The rear end of a drone's folding landing gear is a 20 mm aluminium tube that turns 90° when the gear is folded by hand. It needs a bearing under the frame's floor plate.

Take the tube's axis as datum, at the bearing's middle. The plate's underside is 24 mm above it. Two M5 screws come down through the 2 mm plate, 8 mm either side of the middle along the axis, and reach 10 mm below the plate.

A hard landing pushes the tube up with about 1 kN. When folded, the gear must stay up by friction alone, which takes about 1 N m, and the friction must be adjustable as it wears. No grease, since dust and rain reach it. We build 200 a year, two per aircraft.

Dry sliding on an anodised tube, in dust, suits acetal, and 200 a year suits milling from stock.

Landing load is light for it: 1,000 N over a bore of 20.3 x 30 mm is 1.6 MPa. It presses the tube into the solid upper half, toward the plate. The block is therefore slit below the bore, where no landing load passes. An M4 screw across the 3 mm slit, 15.5 mm under the axis, closes the bore on the tube. With friction of 0.2 at 10 mm radius, 1 N m asks for about 500 N of grip, which that screw gives easily, and it can be tightened again after wear.

The block is 28 mm wide and 30 mm long, so both M5 threads lie above the bore with almost 14 mm of depth, more than the screws' 10 mm.

The model, in CadQuery:

```python
"""Journal block."""

import cadquery as cq

ARM_Z = 181
CLEAR = {3: 3.4, 4: 4.5, 5: 5.5, 6: 6.6}
FORK_H = 70
PLATE_T = 2
FLOOR_Z = ARM_Z - FORK_H / 2
GEAR_AXIS_Z = 120
BLOCK_L = 30
BLOCK_W = 28
BLOCK_BORE = 20.3
BLOCK_SCREW = 8
BLOCK_FOOT, BLOCK_SLIT, CLAMP_Z = -22, 3, -15.5  # from the journal's axis
UNDER_Z = FLOOR_Z - PLATE_T

BRACKET_TOP = UNDER_Z - GEAR_AXIS_Z


def make_journal_block():
    """A slit bearing: a screw from +Y sets the friction that keeps the folded gear up."""
    r = BLOCK_W / 2
    block = (
        cq.Workplane("XY", origin=(0, 0, BLOCK_FOOT))
        .box(BLOCK_L, BLOCK_W, BRACKET_TOP - BLOCK_FOOT, centered=(True, True, False))
        .edges("|X and <Z")
        .fillet(2)
    )
    journal = cq.Workplane("YZ").circle(BLOCK_BORE / 2).extrude(BLOCK_L / 2, both=True)
    slit = cq.Workplane("XY").rect(2 * BLOCK_L, BLOCK_SLIT).extrude(BLOCK_FOOT)
    clamp = cq.Workplane("XZ", origin=(0, 0, CLAMP_Z))
    screws = (
        cq.Workplane("XY", origin=(0, 0, BRACKET_TOP))
        .pushPoints([(-BLOCK_SCREW, 0), (BLOCK_SCREW, 0)])
        .circle(5 / 2)
        .extrude(-BRACKET_TOP)
    )
    return (
        block.cut(journal)
        .cut(slit)
        .cut(clamp.circle(CLEAR[4] / 2).extrude(-r))
        .cut(clamp.circle(4 / 2).extrude(r))
        .cut(screws)
    )


result = make_journal_block()
```
